To set a transformer's voltage, an electrician bolts cable lugs to one of several taps on the coils, and each tap needs a small terminal for them. The tap is a flat loop of aluminium strip, 6 mm thick and 9.5 mm high, standing straight out of the coil's front with 22 mm of its length free of tape; the terminal is welded to one side of its tip. It carries up to 58 A and must take two ring lugs, 14 mm wide with 6.4 mm holes, one on each face under a single M6 bolt, whose shank and lower lug reach about 17 mm below the joint; the next tap on the same side is 96 mm above or below, and 8,000 terminals are used a year.

The loop offers only a narrow upright edge, while the lugs need a flat face with room above and below. An angle turns one into the other. Its 16 mm leg is welded to the side of the loop, and its top, 40 mm long, lies level across the loop and runs out beyond it.

The bolt's centre is 17 mm beyond the loop's far side, so the bolt and lower lug hang clear of it. The hole is 6.6 mm and sits 23 mm from the leg's inner face, so a spanner can turn on the nut. A width of 16 mm covers the 14 mm lugs and stays within the 22 mm of free loop.

Aluminium 1350 conducts well and welds to the aluminium strip. At 16 x 3 mm it carries 58 A at 1.2 A/mm². The part stays bare, as tin would burn so close to the weld; joint compound protects the contact faces.

At 8,000 a year a tool that blanks and pierces in one stroke pays for itself. The single bend is made on a brake.

The part in build123d (millimetres):

```python
"""Tap flag."""

from build123d import *

M6_CLEAR = 6.6
PLATE = 3
FLAG_L, FLAG_H, FLAG_W, FLAG_HOLE, FLAG_R = 40, 16, 16, 26, 1.5


def bent(middle_line, thickness, radius=None):
    """The section of a bent sheet."""
    with BuildSketch(mode=Mode.PRIVATE) as section:
        with BuildLine():
            FilletPolyline(*middle_line, radius=(radius or thickness) + thickness / 2)
        trace(line_width=thickness)
    return section.sketch


# Lies over the tip of its loop; the leg is welded to it, with a chill clamped on the loop behind.
# Tin would burn so near the weld: its faces are brushed under joint compound, and the rings on it are tinned.
with BuildPart() as flag:
    with BuildSketch(Plane.XZ):
        add(bent([(PLATE / 2, -FLAG_H), (PLATE / 2, -PLATE / 2), (FLAG_L, -PLATE / 2)], PLATE))
    extrude(amount=FLAG_W / 2, both=True)
    fillet(flag.edges().filter_by(Axis.Z).group_by(Axis.X)[-1] + flag.edges().filter_by(Axis.X).group_by(Axis.Z)[0], FLAG_R)
    with Locations((FLAG_HOLE, 0, 0)):
        Hole(M6_CLEAR / 2)

result = flag.part
```
